An installer lays eight wires, up to 1.5 mm thick, in this part, trims them flush, and two levers then press it 2.5 mm onto the cutting forks of a network jack against about 80 N, so a lower peak is welcome. From the jack's axis and front face, the forks stand at x ±4.75, z ±1.75 and ±4.7, and wires along x must end near depth 21; a fixed block offers a deck at depth 19.9, rails at |x| 3.45 to 6.8 up to depth 23.3 with a 1.5 mm gap at each fork, posts beyond |z| 5.45 up to depth 25.15, and a recess 3.5 mm wide and 0.5 mm deep in the inner face of the -x rail to prevent reversal. Cable of up to 8.5 mm enters from behind, where a sprung saddle presses it toward -x from depth 27 on; the levers bear at depth 26.65 and leave room to |x| 9.2 and |z| 7.4, and 500,000 are needed yearly.

Live wires and a firm push call for a stiff insulator: flame-retardant polycarbonate, moulded along the jack's axis. A slide at each side forms the wire holes.

Each hole is a keyhole. A wire snaps through a neck 0.96 mm wide into a 1.5 mm round and stays there while it is trimmed. Pushers 1.3 mm wide run in the rails' gaps and press beside each fork. Those for the middle four wires reach 0.4 mm further, so the eight do not all cut at once and the peak force is lower.

The outer walls are 1.1 mm thick. Inner walls land on the deck and set the final depth, and a 1.2 mm key fits the rail's recess one way round only.

The cable hole is 8.6 mm. Behind it a rim runs round only 165 degrees, to depth 29.5. It backs the cable on the -x side and leaves the other side open for the saddle.

The model, in CadQuery:

```python
"""Lacing cap. A back with the cable hole and its part rim, and four slotted walls that carry the wires onto the forks."""

import cadquery as cq
from math import radians, tan

DRAFT = 0.5
LEAN = tan(radians(DRAFT))
PLAY = 0.05
FIT = 0.1
HALF = 8.1  # half the jack's width
ROOM_X = 6.9
IDC_X, IDC_MIDDLE, IDC_OUTER = 4.75, 1.75, 4.7
IDCS = [(i, k * z) for i in (1, -1) for k in (1, -1) for z in (IDC_MIDDLE, IDC_OUTER)]  # side and z
WALL, WIRE_D, WIRE_DEPTH = 1.1, 1.5, 21
STAGGER = 0.4  # the middle four wires enter their forks first, which lowers the peak force
BLOCK_Z = 7.1
DECK = 19.9
RAIL_X = 3.45
POST_END = 25.15
LANE_X = 2.2
KEY_W, KEY_DEEP = 1.2, 0.5  # against a reversed cap
CAP_X, CAP_FROM, CAP_BACK, CAP_R, BAND_Z, BAND_HIGH = 8.05, 19.1, 26.3, 1.8, 3.7, 0.3
CABLE_R, RIM_R, RIM_END, RIM_ANGLE = 4.3, 5.4, 29.5, 165
CAP_INSIDE = POST_END + PLAY
KEYHOLE = [(0.9, CAP_FROM), (0.48, CAP_FROM + 0.7), (0.48, WIRE_DEPTH)]  # half of the neck that pinches a wire
BOTH = (1, -1)


def along(xs, zs, depths, draft=0.0):
    """Extrudes a rectangle from the first depth to the second; it narrows by the draft."""
    return (
        cq.Workplane("ZX", origin=(sum(xs) / 2, -depths[0], sum(zs) / 2))
        .rect(abs(zs[1] - zs[0]), abs(xs[1] - xs[0]))
        .extrude(depths[0] - depths[1], taper=draft)
    )


def across(outline, zs, radius):
    """Extrudes an outline in x and depth from the first z to the second, with its deepest corners rounded."""
    return (
        cq.Workplane("XY", origin=(0, 0, zs[0]))
        .polyline([(x, -depth) for x, depth in outline])
        .close()
        .extrude(zs[1] - zs[0])
        .edges("|Z and <Y")
        .fillet(radius)
    )


def mirrored(half):
    return half + [(-x, depth) for x, depth in reversed(half)]


def span(half, middle=0):
    return middle - half, middle + half


outer, inner = ROOM_X + PLAY, RAIL_X - FIT  # the faces of the walls beside the block's rails

# the back with its two raised bands
cap = across(mirrored([(CAP_X, CAP_FROM), (CAP_X, CAP_BACK)]), span(BAND_Z), CAP_R)
for zs in ((-BLOCK_Z, -BAND_Z), (BAND_Z, BLOCK_Z)):
    cap = cap.union(across(mirrored([(CAP_X, CAP_FROM), (CAP_X, CAP_BACK + BAND_HIGH)]), zs, CAP_R))
cap = cap.intersect(along(span(CAP_X + 1), span(BLOCK_Z), (CAP_BACK + BAND_HIGH, CAP_FROM), DRAFT))
cap = cap.edges(">Z or <Z").fillet(0.5)

# the room for the block
room = mirrored([(outer + (CAP_INSIDE - CAP_FROM) * LEAN, CAP_FROM), (outer, CAP_INSIDE)])
cap = cap.cut(across(room, span(HALF), CAP_R - WALL))

# the part rim and the cable hole
rim = (
    cq.Workplane("XY")
    .polyline([
        (-CABLE_R, -CAP_INSIDE),
        (-RIM_R - 0.2, -CAP_INSIDE),
        (-RIM_R - 0.2, -CAP_BACK),
        (-RIM_R, -CAP_BACK - 0.7),
        (0.04 - RIM_R, -RIM_END),
        (-CABLE_R - 0.04, -RIM_END),
    ])
    .close()
    .revolve(RIM_ANGLE, (0, 0, 0), (0, 1, 0))
    .rotate((0, 0, 0), (0, 1, 0), -RIM_ANGLE / 2)
)
cable = (
    cq.Workplane("XZ", origin=(0, -CAP_INSIDE, 0))
    .circle(CABLE_R)
    .extrude(CAP_BACK + BAND_HIGH - CAP_INSIDE)
)
cap = cap.union(rim).cut(cable)

# the inner walls and the key
for i in BOTH:
    cap = cap.union(along((i * LANE_X, i * inner), span(BLOCK_Z - 0.1), (CAP_INSIDE + 0.5, DECK), DRAFT))
cap = cap.union(along((0.2 - inner, FIT - RAIL_X - KEY_DEEP), span(KEY_W / 2), (CAP_INSIDE, DECK + 0.5), DRAFT))

for i, z in IDCS:
    seat = WIRE_DEPTH + WIRE_D / 2 - (STAGGER if abs(z) == IDC_MIDDLE else 0)
    pusher = along(  # a pusher beside each fork
        (i * (IDC_X + 0.4), i * (outer + 0.2)), span(WIRE_D / 2 - FIT, z), (CAP_INSIDE, seat), DRAFT
    )
    slot = along((i * LANE_X, i * inner), span(WIRE_D / 2, z), (seat, DECK))
    hole = (
        cq.Workplane("YZ", origin=(i * outer, -WIRE_DEPTH, z))
        .circle(WIRE_D / 2)
        .extrude(i * (CAP_X - outer))
    )
    neck = (
        cq.Workplane("YZ", origin=(i * outer, 0, z))
        .polyline([(-d, w) for w, d in mirrored(KEYHOLE)])
        .close()
        .extrude(i * (CAP_X - outer))
    )
    cap = cap.union(pusher).cut(slot).cut(hole).cut(neck)

result = cap
```
